The pedestal of a robot arm ends in this plate, which spreads the arm's tilting moment into the deck below. Datum: the pedestal's axis on the deck.

- Above: a square steel column, 200 mm wide, and a 10 mm gusset in the middle of each face that reaches 165 mm from the axis.
- Below: a 10 mm steel deck with eight M10 threads at x ±175 mm, y ±55 and ±140 mm.
- An earthing boss 20 mm across stands on the plate at x 135, y −125.
- Room: the cabinet's foot flanges leave y ±171 mm; an air receiver's foot begins at x −228 mm.
- Load: 1500 Nm in any direction, reversing with each carton.
- Dry inside a cabinet; 200 a year.

Tilting is worst sideways, where the cabinet's flanges allow the least width. I use nearly all of it: 340 mm, with 1 mm left on each side. Lengthways, 400 mm gives the screws 25 mm of edge.

Tilted about its long edge, the plate pulls the outer screws with 1500 Nm × 310 / (2 × (310² + 225² + 115² + 30²)) = 1.4 kN each, light work for M10. The nearest corner of the column is some 90 mm away from them. On a strip 85 mm wide and 15 mm thick that bends the plate with about 41 MPa, low enough for a load that reverses all day.

It is laser-cut from S235 with 12 mm corners, then drilled with eight 11 mm holes, which leave the screws 1 mm of play to find the deck's threads after welding. Column and gussets are welded on top, and the pedestal is coated as one.

The model, in CadQuery:

```python
"""Sole plate."""

import cadquery as cq

CLEAR = {3: 3.4, 4: 4.5, 5: 5.5, 6: 6.6, 8: 9, 10: 11, 12: 13.5, 16: 17.5, 20: 22}
SOLE, SOLE_T, SOLE_THREAD, SOLE_BOLTS = (400, 340), 15, 10, [(x, y) for x in (-175, 175) for y in (-140, -55, 55, 140)]

result = (
    cq.Workplane("XY")
    .rect(*SOLE)
    .extrude(SOLE_T)
    .edges("|Z")
    .fillet(12)
    .faces(">Z")
    .workplane(origin=(0, 0, SOLE_T))
    .pushPoints(SOLE_BOLTS)
    .hole(CLEAR[SOLE_THREAD])
)
```
